- This piece carries a servo motor on its machine and holds the front bearing. Datum: the mounting face, z = 0, rearward positive.
- Machine: 80 mm square seat, recess 70 H7 and 4 deep, four M6 on a 90 circle at 45°.
- Bearing: 47 outside, 14 wide, front at z = 3.5. It takes 450 N radial, 260 N forward and 77 N rearward.
- A steel ring, 67 outside and 41 inside, clamps the bearing from behind. It has four M3 threads on a 58 circle at 45° and 2.2 holes at (±29, 0). Its M3 × 20 cap screws come from the front, each with a soft aluminium sealing washer, 5.5 outside and 0.5 thick, under its head.
- Shaft seal: 30 outside, 4.5 wide, front at z = −2.9.
- Motor body: starts at z = 8 with a 75 bore. Four M3 screws arrive at (±22, ±36) and reach z = 3.5; a 2 mm pin stands out 3 at (37, −16).
- Sealed to IP65; 50,000 a year.

Ribs, bosses and a deep dish at 50,000 a year call for a die casting, here in A380. Faces and fits are turned, then the holes are drilled.

The pilot is 69.98 mm and stands 3 mm high, so it never bottoms in the recess. Behind the 8 mm plate, a 5.5 mm spigot with an O-ring groove centres the motor body.

The bearing hub is 53 mm outside, which leaves 3 mm round the 47.01 mm seat. Four 2 mm ribs tie it to the spigot. The hub ends at z = 17.3, 0.2 mm short of the bearing's rear face, so the steel ring clamps the bearing and not the casting.

The clamp screws enter from the front in 6 mm counterbores, deep enough to keep their heads below the pilot's front face with the sealing washers under them. The washers are needed for IP65, since these holes lead into the motor. Pads and bosses carry them through the dish. The locating-pin hole is 2.2 mm wide, since the spigot does the centring.

CAD program (CadQuery, mm):

```python
"""Front flange. The counterbores' mouths and the rear edges of the four free corners are broken too, but drawn square."""

from math import radians, tan
import cadquery as cq

FRAME = 80
HOUSING_AT = 8
CORNER_IN, CORNER_OUT = 22, 36
TIE_SPOTS = [(i * CORNER_IN, j * CORNER_OUT) for i in (1, -1) for j in (1, -1)]
DOWEL_SPOT, DOWEL_D, DOWEL_L, DOWEL_PROUD, DOWEL_DEPTH, DOWEL_SLIP = (37, -16), 2, 8, 3, 3.5, 2.2
LEAD_IN = 0.5
EDGE_BREAK = 0.3
CORNER_R = 0.5
CAST_DRAFT = 1.5
CORE_DRAFT = 3
PITCH = {2.5: 0.45, 3: 0.5, 6: 1, 8: 1}
CLEAR = {2.5: 2.9, 3: 3.4, 8: 8.2}
END_BORE = 75
SPIGOT_PLAY = 0.04
SPIGOT_L = 5.5
SPIGOT_WALL = 3.5
GROOVE_W = 2
GROOVE_DEPTH = 1.2
GROOVE_FROM = 1.5
FLANGE_R, BOLT_CIRCLE, BOLT_D, PILOT_D, PILOT_H = 5.5, 90, 6.6, 69.98, 3
STEP_DS, STEP_H = (65, 51.5), 0.2  # both steps lie within the pilot's height, and rise at 45 degrees
NOSE_AT = -PILOT_H
FRONT_CIRCLE, FRONT_CBORE, FRONT_SEAT_AT = 58, 6, 1.3
SEAL_D, SEAL_W, SEAL_AT = 30, 4.5, -2.9
DISH_AT, DISH_R, FRONT_HUB_D, BOSS_D, WEB_BORE, RELIEF_D, RELIEF_H = 1.5, 1.5, 53, 7, 28.4, 41, 0.5
RIB_ON, RIB_L, RIB_T, RIB_H, RIB_R, PAD_W, PAD_H = 30, 11, 2, 8, 0.8, 9.5, 4
TIE_TAP = 5.5
TIE_DRILL = 6.5
FRONT_BEARING, FRONT_BEARING_AT = (20, 47, 14, 28.6), 3.5
FRONT_SEAT_D = 47.01
RETAINER_AT = FRONT_BEARING_AT + FRONT_BEARING[2]
RETAINER_GAP = 0.2
RETAINER_PIN_SPOTS, PIN_BOSS_D = [(FRONT_CIRCLE / 2, 0), (-FRONT_CIRCLE / 2, 0)], 6
BOX_DRAFT = 1


def lean(height, angle):
    return height * tan(radians(angle))


def tap_drill(d):
    return d - PITCH[d]


def half_section(points, rounded=(), radius=1):
    """A profile of (r, z) points to revolve about z; the corners listed are rounded."""
    section = cq.Sketch().polygon([*points, points[0]])
    for r, z in rounded:
        section = section.reset().vertices(cq.selectors.NearestToPointSelector((r, z, 0))).fillet(radius)
    return cq.Workplane("XZ").placeSketch(section.reset())


def spigot(bore, root, way, play=SPIGOT_PLAY):
    """The outside of a spigot with its O-ring groove, from its root to its end."""
    r, floor = (bore - play) / 2, bore / 2 - GROOVE_DEPTH
    steps = [(r, 0), (r, GROOVE_FROM), (floor, GROOVE_FROM), (floor, GROOVE_FROM + GROOVE_W), (r, GROOVE_FROM + GROOVE_W), (r, SPIGOT_L - LEAD_IN), (r - LEAD_IN, SPIGOT_L)]
    return [(x, root + way * z) for x, z in steps]


FRONT_HUB_END = RETAINER_AT - RETAINER_GAP
PILOT_END = NOSE_AT + 2 * STEP_H
FLANGE_FACE = [(SEAL_D / 2 + EDGE_BREAK, NOSE_AT), (STEP_DS[1] / 2 - STEP_H, NOSE_AT), (STEP_DS[1] / 2, NOSE_AT + STEP_H), (STEP_DS[0] / 2, NOSE_AT + STEP_H),
               (STEP_DS[0] / 2 + STEP_H, PILOT_END), (PILOT_D / 2 - EDGE_BREAK, PILOT_END), (PILOT_D / 2, PILOT_END + EDGE_BREAK), (PILOT_D / 2, 0)]
FLANGE_SPIGOT = spigot(END_BORE, HOUSING_AT, 1)
FLANGE_DISH = [(END_BORE / 2 - SPIGOT_WALL + lean(SPIGOT_L, CORE_DRAFT), HOUSING_AT + SPIGOT_L),
               (END_BORE / 2 - SPIGOT_WALL - lean(HOUSING_AT - DISH_AT, CORE_DRAFT), DISH_AT),
               (FRONT_HUB_D / 2 + lean(FRONT_HUB_END - DISH_AT, CORE_DRAFT), DISH_AT), (FRONT_HUB_D / 2, FRONT_HUB_END)]
FLANGE_BORE = [(FRONT_SEAT_D / 2 + LEAD_IN, FRONT_HUB_END), (FRONT_SEAT_D / 2, FRONT_HUB_END - LEAD_IN), (FRONT_SEAT_D / 2, FRONT_BEARING_AT),
               (RELIEF_D / 2, FRONT_BEARING_AT), (RELIEF_D / 2, FRONT_BEARING_AT - RELIEF_H), (WEB_BORE / 2, FRONT_BEARING_AT - RELIEF_H), (WEB_BORE / 2, SEAL_AT + SEAL_W)]
SEAL_BORE = [(SEAL_D / 2, SEAL_AT + SEAL_W), (SEAL_D / 2, NOSE_AT + EDGE_BREAK)]


def join_rounded(body, addition, radius):
    """Unite the two and round the edges along which they meet."""
    own_edges = cq.Compound.makeCompound(body.edges().vals() + addition.edges().vals())

    def is_joint(edge):
        middle = cq.Vertex.makeVertex(*edge.positionAt(0.5).toTuple())
        return own_edges.distance(middle) > 1e-4

    return body.union(addition).edges().filter(is_joint).fillet(radius)


def with_flange_webs(body, stock=0):
    """Four ribs between the bearing hub and the spigot, four pads with a screw boss on each, and two bosses for the retainer's dowels."""
    for start, width, height in ((0, RIB_T, RIB_H), (45, PAD_W, PAD_H)):
        webs = (
            cq.Workplane(origin=(0, 0, DISH_AT - LEAD_IN))
            .polarArray(RIB_ON, start, 360, 4)
            .rect(RIB_L, width + 2 * lean(height, CORE_DRAFT))
            .extrude(height, taper=CORE_DRAFT)
        )
        body = join_rounded(body, webs, RIB_R)
    bosses = (
        cq.Workplane(origin=(0, 0, DISH_AT))
        .polarArray(FRONT_CIRCLE / 2, 45, 360, 4)
        .circle(BOSS_D / 2 + lean(FRONT_HUB_END - DISH_AT, CAST_DRAFT))
        .pushPoints(RETAINER_PIN_SPOTS)
        .circle(PIN_BOSS_D / 2 + lean(FRONT_HUB_END - DISH_AT, CAST_DRAFT))
        .extrude(FRONT_HUB_END + stock - DISH_AT, taper=CAST_DRAFT)
    )
    return join_rounded(body, bosses, CORNER_R)


flange = (
    cq.Workplane()
    .placeSketch(cq.Sketch().rect(FRAME, FRAME).vertices().fillet(FLANGE_R).reset())
    .extrude(HOUSING_AT, taper=BOX_DRAFT)
    .faces("<Z").edges().chamfer(EDGE_BREAK)
    .cut(cq.Workplane().circle(PILOT_D / 2 - LEAD_IN).extrude(HOUSING_AT))
    .union(
        half_section([*FLANGE_FACE, *FLANGE_SPIGOT, *FLANGE_DISH, *FLANGE_BORE, *SEAL_BORE], FLANGE_DISH[1:3], DISH_R)
        .revolve(360, (0, 0, 0), (0, 1, 0))
    )
)
flange = with_flange_webs(flange)

housing_face = cq.Workplane(origin=(0, 0, HOUSING_AT))
nose_face = cq.Workplane(cq.Plane((0, 0, NOSE_AT), (1, 0, 0), (0, 0, -1)))
hub_face = cq.Workplane(origin=(0, 0, FRONT_HUB_END))

flange = (
    flange.copyWorkplane(housing_face)
    .polarArray(BOLT_CIRCLE / 2, 45, 360, 4)
    .hole(BOLT_D)
    .edges("%CIRCLE").filter(lambda e: abs(e.radius() - BOLT_D / 2) < 1e-6)
    .chamfer(EDGE_BREAK)
)
flange = (
    flange.copyWorkplane(nose_face)
    .polarArray(FRONT_CIRCLE / 2, 45, 360, 4)
    .cboreHole(CLEAR[3], FRONT_CBORE, FRONT_SEAT_AT - NOSE_AT)
)
flange = flange.copyWorkplane(housing_face).pushPoints(TIE_SPOTS).cboreHole(tap_drill(3), 3, TIE_TAP, TIE_DRILL)
flange = flange.copyWorkplane(housing_face).pushPoints([DOWEL_SPOT]).hole(DOWEL_SLIP, DOWEL_DEPTH)
flange = flange.copyWorkplane(hub_face).pushPoints(RETAINER_PIN_SPOTS).hole(DOWEL_D, DOWEL_L - DOWEL_PROUD)

result = flange
```
